- Purpose: the robot-side plate of a right-hand mecanum wheel. It holds nine roller pins, and during hand assembly they must stand in it unaided while the rollers are slid on.
- Datum: axle and wheel middle plane, z toward the robot.
- Pins: steel, 2 mm h8, 30 mm long. Each crosses the middle plane 24.2 mm from the axle, 40° apart, leaning 45°, and its foot is 15.3 mm from that crossing. The one at x = 24.2, y = 0 runs toward +y as z rises.
- Rollers: 25 mm long, 11.6 mm across the middle, free to spin.
- Outboard plate: joins at z = 4. It has a 15 mm bore through a 2.4 mm floor, and a 4.4 mm peg 1.6 mm high on an 11 mm radius at -10°.
- A 10.8 mm hub socket passes through the middle. Four 2.2 mm screws go in from the robot's side on an 11 mm radius at 45°.
- Each roller gives up to 7 N across a pin's end and 3.7 N end thrust.
- Rolling radius 30 mm; soft treads sink a little.
- Straight-opening mould, no slides. 6,000 a year.

Pins that stand by themselves need a grip round more than half their girth, yet a straight-pull mould can't leave a closed slanting bore. The answer is a 1.97 mm bore, 2.5 mm deep, with a 1.7 mm slit along it. It wraps 240° of the pin, and the mould's blade strips out as each warm lip gives 0.14 mm. Injection-moulded ABS can flex that far. A lead-in starts the pin, and the bore's floor sets its depth.

Nine lobes on a domed cup carry the bores. Their faces stand 12.8 mm from each roller's middle, for 0.3 mm of play, and their tips stay 1 mm inside the rolling circle.

A 14.85 mm spigot, 2 mm high, centres the outboard plate, and its 11.1 mm bore clears the hub socket. The floor is 2 mm thick, with 2.5 mm screw holes. The peg's slot is 4.55 mm wide but 5.4 mm long radially, so it fixes the angle and leaves centring to the spigot.

The model, in FreeCAD:

```python
"""Right inner plate."""

import FreeCAD as App
import Part
from FreeCAD import Vector
from math import cos, radians, sin, tan

ROLLERS, ROLLER_ANGLE = 9, 45
ROLLER_AT = 24.2                            # from the axle to a roller's axis
TREAD_L = 24
CORE_L = 25
PIN_D, PIN_CHAMFER = 2, 0.2
PIN_DEPTH, PIN_PRESS, PIN_SLIT = 2.5, 0.03, 1.7     # the pin's bore in the inner plate: its depth, how much smaller it is, and the slit along it
ROLLER_PLAY = 0.3                           # at each end of the core
SLIP_PLAY = 0.15                            # least play across a moulded seat that a piece is pushed into
DRAFT = 1
LEAD_IN = 0.4
ROOT_R = 0.5
FACE_Z, RIM_Z = 15.3, 9.6                   # the crest of the dome, and its rim
CREST_R, RIM_R, DOME_MID, RIM_LAND = 17.2, 24.6, (21.8, 13), 1.2
MOUTH_R, CUP_R, MOUTH_EDGE = 15.9, 14.7, 0.8
LOBE_AT, LOBE_LONG, LOBE_WIDE = (19.9, 9.6), 7.3, 4.3               # the tips stay 1 inside the rolling circle
LOBE_HIGH, LOBE_DEEP, LOBE_LEAN, LOBE_BLEND = 5.1, 3.7, 0.7, 2
NOTCH_END_R, NOTCH_MID_R, NOTCH_LIFT, NOTCH_REACH = 4.8, 6.6, 0.8, 12             # behind the rollers
DRUM_R, GROOVE_R, GROOVE_TOP_R, GROOVE_Z = 17.2, 22.4, 19.8, 12.4   # under the dome
JOINT_Z, INNER_FLOOR = -4, 2                                        # where the two plates meet
SPIGOT_D, SPIGOT_H, PEG_D = 15, 2, 4.4
PEG_ANGLE = 10                                                      # off the mirror plane, so that plates of unlike hands can't be screwed together
PLATE_SCREWS, SCREW_AT, SCREW_ANGLE = 4, 11, 45                     # the peg stands on the same circle
PLATE_SCREW_HOLE = 2.5
CENTRE_Z = 11.6
SOCKET_D = 10.8
LOBE_FACE = CORE_L / 2 + ROLLER_PLAY
PIN_FOOT = LOBE_FACE + PIN_DEPTH                                        # from a roller's middle to its pin's inner end
SEAM_ANGLE = 10                                                         # the seams of turned faces run through a notch
ORIGIN, X_AXIS, Z_AXIS = Vector(0, 0, 0), Vector(1, 0, 0), Vector(0, 0, 1)


def polar(r, angle):
    return r * cos(radians(angle)), r * sin(radians(angle))


def slope(height, angle=DRAFT):
    return height * tan(radians(angle))


# z along the roller's axis, y toward the open side
ROLLER_PLANE = App.Placement(Vector(ROLLER_AT, 0, 0), App.Rotation(X_AXIS, ROLLER_ANGLE - 90))


def around(shape):
    """One copy for each roller."""
    return [shape.rotated(ORIGIN, Z_AXIS, i * 360 / ROLLERS) for i in range(ROLLERS)]


def turned(points):
    """Solid of revolution from a profile of (radius, z) points."""
    points = [Vector(r, 0, z) for r, z in points]
    face = Part.Face(Part.makePolygon(points + points[:1]))
    return face.revolve(ORIGIN, Z_AXIS, 360).rotated(ORIGIN, Z_AXIS, SEAM_ANGLE)


def circles(shape, radius):
    return [e for e in shape.Edges if isinstance(e.Curve, Part.Circle) and abs(e.Curve.Radius - radius) < 0.01]


def lobe_half(height, lean):
    """Half of a teardrop lobe: ellipses that shrink from the rim's level to the height given."""
    latitudes = 4, 20, 36, 52, 66, 78, 87       # the first is the draft at the rim
    start = sin(radians(latitudes[0]))
    wires = []
    for latitude in latitudes:
        size, rise = polar(1, latitude)
        share = (rise - start) / (1 - start)
        centre = Vector(LOBE_AT[0] - lean * share, LOBE_AT[1], RIM_Z + height * share)
        ellipse = Part.Ellipse(centre - Vector(LOBE_LONG * size, 0, 0), centre - Vector(0, LOBE_WIDE * size, 0), centre)
        wires.append(Part.Wire([ellipse.toShape()]))
    return Part.makeLoft(wires, True, False, False, 8)


def plate_dome():
    """The skin above the rim: a dome with its lobes blended in."""
    crest, rim = Vector(CREST_R, 0, FACE_Z), Vector(RIM_R, 0, RIM_Z)
    (x1, z1), (x2, z2) = polar(1, 110), polar(1, 175)
    skin = Part.BSplineCurve()
    skin.interpolate(Points=[rim, Vector(DOME_MID[0], 0, DOME_MID[1]), crest],
                     InitialTangent=Vector(x1, 0, z1), FinalTangent=Vector(x2, 0, z2))
    inside = Part.makePolygon([crest, Vector(0, 0, FACE_Z), Vector(0, 0, RIM_Z), rim])
    dome = Part.Face(Part.Wire(inside.Edges + [skin.toShape()])).revolve(ORIGIN, Z_AXIS, 360)
    dome = dome.multiFuse(around(lobe_half(LOBE_HIGH, LOBE_LEAN))).removeSplitter()

    # where the lobes meet the dome: these edges climb from the rim, but end below the crest
    blends = []
    for edge in dome.Edges:
        heights = [v.Z for v in edge.Vertexes]
        if min(heights) < RIM_Z + 0.01 and RIM_Z + RIM_LAND < max(heights) < FACE_Z - 0.01:
            blends.append(edge)
    return dome.makeFillet(LOBE_BLEND, blends)


def plate_underside():
    """All below the rim: the drum down to the other plate, the lobes' undersides, and the spigot."""
    joint = -JOINT_Z
    spigot_r, foot = (SPIGOT_D - SLIP_PLAY) / 2, joint - SPIGOT_H
    under = turned([(0, foot), (spigot_r - LEAD_IN, foot), (spigot_r, foot + LEAD_IN), (spigot_r, joint),
                    (DRUM_R + 1, joint), (DRUM_R + 1, RIM_Z - RIM_LAND), (RIM_R - slope(RIM_LAND, 10), RIM_Z - RIM_LAND),
                    (RIM_R, RIM_Z), (0, RIM_Z)])
    return under.multiFuse(around(lobe_half(-LOBE_DEEP, 0))).removeSplitter()


def open_slot(half_width, lift, reach, z):
    """Round at the top and open below, so that the mould draws straight out of it."""
    left, right = Vector(-half_width, -lift, z), Vector(half_width, -lift, z)
    arc = Part.Arc(left, Vector(0, -lift - half_width, z), right).toShape()
    flanks = Part.makePolygon([right, Vector(half_width + slope(reach), reach, z),
                               Vector(-half_width - slope(reach), reach, z), left])
    return Part.Wire([arc] + flanks.Edges)


def slit_bore(z):
    """The inner plate's seat: it wraps two thirds round the pin, which so stands by itself even where the fit runs slack.
    The mould's blade strips out through the slit"""
    r, half = (PIN_D - PIN_PRESS) / 2, PIN_SLIT / 2
    lip = (r ** 2 - half ** 2) ** 0.5
    left, right = Vector(-half, lip, z), Vector(half, lip, z)
    arc = Part.Arc(left, Vector(0, -r, z), right).toShape()
    flanks = Part.makePolygon([right, Vector(half + slope(NOTCH_REACH), NOTCH_REACH, z),
                               Vector(-half - slope(NOTCH_REACH), NOTCH_REACH, z), left])
    return Part.Wire([arc] + flanks.Edges)


def pin_seat():
    """The pin is pressed down onto the floor of the inner seat."""
    floor, lean = PIN_FOOT, 2 * DRAFT
    seat = Part.Face(slit_bore(TREAD_L / 2)).extrude(Vector(0, 0, floor - TREAD_L / 2))
    pin_corner = Vector(0, PIN_D / 2 - PIN_CHAMFER, floor)
    wall = App.Placement(pin_corner, App.Rotation(X_AXIS, lean - ROLLER_ANGLE))
    seat = seat.cut(Part.makeBox(30, 30, 30, Vector(-15, -15, 0)).transformed(wall.toMatrix()))
    # lead-in, its seam toward the slit
    cone = Part.makeCone(PIN_D / 2 + PIN_CHAMFER + LEAD_IN, PIN_D / 2 + PIN_CHAMFER - LEAD_IN, 2 * LEAD_IN,
                         Vector(0, 0, LOBE_FACE - LEAD_IN))
    return seat.fuse(cone.rotated(ORIGIN, Z_AXIS, 90))


def plate_hollows():
    """What is cut from below: the groove between drum and rim, and for each roller a notch up to the lobe's face and a seat for the pin."""
    notch = Part.makeLoft([open_slot(r, NOTCH_LIFT, NOTCH_REACH, z) for z, r in ((0, NOTCH_MID_R), (LOBE_FACE, NOTCH_END_R))],
                          True, True)
    notch = notch.fuse(pin_seat()).transformed(ROLLER_PLANE.toMatrix())

    foot = JOINT_Z - 1
    groove = turned([(DRUM_R - slope(GROOVE_Z - foot), foot), (GROOVE_R + slope(RIM_Z - foot, 3), foot), (GROOVE_R, RIM_Z - ROOT_R),
                     (GROOVE_TOP_R, GROOVE_Z), (DRUM_R, GROOVE_Z)])
    groove = groove.makeFillet(MOUTH_EDGE, [e for e in groove.Edges if e.BoundBox.ZMin > GROOVE_Z - 0.01])
    return groove.multiFuse(around(notch))


def plate_cup():
    """What is cut from above: the cup, and the holes through its floor."""
    joint = -JOINT_Z
    floor = joint + INNER_FLOOR
    bore, foot = SOCKET_D + 2 * SLIP_PLAY, joint - SPIGOT_H
    corner, mouth = (CUP_R - slope(CENTRE_Z - floor), floor), (MOUTH_R - MOUTH_EDGE / 4, FACE_Z - MOUTH_EDGE)
    cup = turned([(0, foot), (bore / 2, foot), (bore / 2 + slope(floor - foot), floor), corner, (CUP_R, CENTRE_Z),
                  mouth, (mouth[0] + MOUTH_EDGE, FACE_Z), (0, FACE_Z)])
    cup = cup.makeFillet(2 * MOUTH_EDGE, circles(cup, mouth[0]))
    cup = cup.makeFillet(ROOT_R, circles(cup, corner[0]))

    holes = []
    for i in range(PLATE_SCREWS):
        x, y = polar(SCREW_AT, SCREW_ANGLE + i * 360 / PLATE_SCREWS)
        holes.append(Part.makeCylinder(PLATE_SCREW_HOLE / 2, floor - joint, Vector(x, y, joint)))

    # slot for the other plate's peg
    r = (PEG_D + SLIP_PLAY) / 2
    half = (PEG_D + 1) / 2 - r
    near, far = SCREW_AT - half, SCREW_AT + half
    slot = Part.Wire([
        Part.LineSegment(Vector(near, -r, joint), Vector(far, -r, joint)).toShape(),
        Part.Arc(Vector(far, -r, joint), Vector(far + r, 0, joint), Vector(far, r, joint)).toShape(),
        Part.LineSegment(Vector(far, r, joint), Vector(near, r, joint)).toShape(),
        Part.Arc(Vector(near, r, joint), Vector(near - r, 0, joint), Vector(near, -r, joint)).toShape(),
    ])
    holes.append(Part.Face(slot).extrude(Vector(0, 0, INNER_FLOOR)).rotated(ORIGIN, Z_AXIS, -PEG_ANGLE))
    return cup.multiFuse(holes)


def plate():
    built = plate_dome().fuse(plate_underside())
    return built.cut(plate_hollows()).cut(plate_cup()).removeSplitter()


result = plate()
Part.show(result)
```
